A robot's tool flange has a small bolt circle, and the gripper's hub a larger one. This part joins them. Datum: the front face of the flange's boss, with z towards the robot, in mm.

- Flange: boss 62 across and 5 high; eight M4 threads, 8 deep, on a 56 circle, first at 22.5°; a 4 mm pin hole at 180°.
- Hub: a recess 86 across, with its floor at z = −12 and its rim at −3. Four M5 screws on a 74 circle, first at 45°, come through from the gripper's side. A 5 mm pin stands in the floor at (37, 0), 6 high.
- The hub must go on one way only, and come off without disturbing this part.
- Peak moments: 96 N m tilting, 70 N m twisting.
- 300 a year, in an oily shop.

Two centred fits, one on each side, call for a ring. It is turned from 6061-T6 tube, drilled on the mill and painted.

The ring sits on the boss's face. Its 62 mm recess is only 4 mm deep on a 5 mm boss, so the joint closes there and not on the flange's shoulder. The outside is 86 mm, less 0.04, for the hub's recess.

The M4 heads lie in counterbores 6.5 mm deep, below the face that the hub covers. Eight M4 at about 3.9 kN with a friction of 0.15 hold 8 × 3,900 × 0.15 × 0.028 = 131 N m of twist, nearly twice the peak.

The M5 threads run through the full 16 mm outside the boss, which suits aluminium. The 4 mm pin is pressed in here and locates on the flange; the hub's single pin slides into a 5 mm hole. The 40 mm bore leaves 4 mm beside the counterbores.

CAD program (CadQuery, mm):

```python
"""Gripper adapter."""

import math
import cadquery as cq

PLAY = 0.04  # taken off a pilot's diameter
LEAD = 0.5
TAPPED_M5 = 5
CLEAR_M4 = 4.5
COUNTERBORE_M4 = 8
POINT = math.tan(math.radians(20))  # a 140 degree drill's point, for each mm of radius


def reamer(d, depth):
    """A reamed hole and its pilot drill, going down from the origin."""
    r = (d - 0.2) / 2
    return (
        cq.Workplane("XZ")
        .polyline([(0, 0), (d / 2, 0), (d / 2, -depth), (r, -depth), (r, -depth - 1), (0, -depth - 1 - r * POINT)])
        .close()
        .revolve(360, (0, 0, 0), (0, 1, 0))
    )


BOSS_D = 62
TOOL_PCD = 56
ADAPTER_D, ADAPTER_Z = 86, (-12, 4)
HUB_PCD = 74
HUB_PIN, HUB_DOWEL = (37, 0), (5, 12)  # the hub goes on one way only
ADAPTER_SECTION = [
    (20, ADAPTER_Z[0]),
    (ADAPTER_D / 2 - LEAD, ADAPTER_Z[0]),
    ((ADAPTER_D - PLAY) / 2, ADAPTER_Z[0] + LEAD),
    ((ADAPTER_D - PLAY) / 2, ADAPTER_Z[1]),
    (BOSS_D / 2 + LEAD, ADAPTER_Z[1]),
    (BOSS_D / 2, ADAPTER_Z[1] - LEAD),
    (BOSS_D / 2, 0),
    (20, 0),
]

adapter = cq.Workplane("XZ").polyline(ADAPTER_SECTION).close().revolve(360, (0, 0, 0), (0, 1, 0))

# flange screws, sunk from below
adapter = (
    adapter.faces("<Z")
    .workplane(origin=(0, 0, 0))
    .polarArray(TOOL_PCD / 2, 22.5, 360, 8)
    .cboreHole(CLEAR_M4, COUNTERBORE_M4, 6.5)
)

# hub screws
adapter = (
    adapter.faces("<Z")
    .workplane(origin=(0, 0, 0))
    .polarArray(HUB_PCD / 2, 45, 360, 4)
    .hole(TAPPED_M5)
)

# dowel pins: the tool's from above, the hub's from below
tool_pin = reamer(3.97, 5).translate((-TOOL_PCD / 2, 0, 0))
hub_pin = (
    reamer(HUB_DOWEL[0] + 0.02, HUB_DOWEL[1] / 2 + 1)
    .rotate((0, 0, 0), (1, 0, 0), 180)
    .translate((*HUB_PIN, ADAPTER_Z[0]))
)

result = adapter.cut(tool_pin).cut(hub_pin)
```
